Two shafts in a soldering head, one for lifting and one for turning, each run in a pair of angular-contact bearings. This part holds the pair in its housing.

- Pair: 28 mm outside, 16 mm wide; inner ring 17.1 mm outside.
- Seat in the housing: 15.4 mm deep.
- A locknut of 21 mm diameter turns with the shaft, right in front of the bearing.
- Housing: four M3 threads on a 30 mm square about the shaft, 8 mm deep; its face ends 22 mm from the axis on one side.
- Axial load up to 400 N, both ways.
- Must clamp the outer rings without play.
- 400 a year.

Clamping comes from the 0.6 mm by which the pair stands out of its seat: a flat plate over it meets the bearing before the housing, so it needs no step.

The bore is 23 mm. It covers 2.5 mm of the outer ring all round, clears the inner ring, and lets the locknut turn with 1 mm to spare. Outside, 40 mm square with 5 mm corners stays on the housing's face.

I choose 3 mm DC01, which may yield from 140 MPa. Each screw takes 100 N of the load, but the plate stands clear of the housing, so it bends under all that the screw pulls. Tightened to 0.2 N m, an M3 screw pulls about 330 N, enough to clamp without play; on a lever of about 7 mm and over 15 mm of width that makes some 103 MPa. The usual 1.2 N m would pull about 2000 N and bend the plate, so the screws must be held to 0.2 N m. So light a pull won't keep them from working loose under a load that turns about; they go in with medium thread lock. Four 3.4 mm holes match the M3 threads.

Laser cutting gives bore, holes and outline in one go. Tumbling takes off the burr, which would otherwise sit under the bearing, and zinc keeps rust away.

CAD program (FreeCAD, mm):

```python
"""Retainer. Clamps the outer rings of a bearing pair"""

import FreeCAD as App
import Part
from FreeCAD import Vector


def row(count, pitch, middle=0):
    return [middle + (k - (count - 1) / 2) * pitch for k in range(count)]


def grid(us, vs):
    return [(u, v) for u in us for v in vs]


def square(side):
    return grid(row(2, side), row(2, side))


CLEARANCE = {3: 3.4, 4: 4.5, 5: 5.5, 6: 6.6, 8: 9}
RETAINER_T = 3
RETAINER_SCREWS = square(30)


def drill(places, d, depth):
    return [Part.makeCylinder(d / 2, depth, Vector(x, y, -depth)) for x, y in places]


def clear(places, m, depth):
    return drill(places, CLEARANCE[m], depth)


plate = Part.makeBox(40, 40, RETAINER_T, Vector(-20, -20, -RETAINER_T))
corners = [e for e in plate.Edges if abs(e.CenterOfMass.z + RETAINER_T / 2) < 1e-6]
plate = plate.makeFillet(5, corners)

bore = Part.makeCylinder(11.5, RETAINER_T, Vector(0, 0, -RETAINER_T))
retainer = plate.cut([bore] + clear(RETAINER_SCREWS, 3, RETAINER_T))

result = retainer
Part.show(result)
```
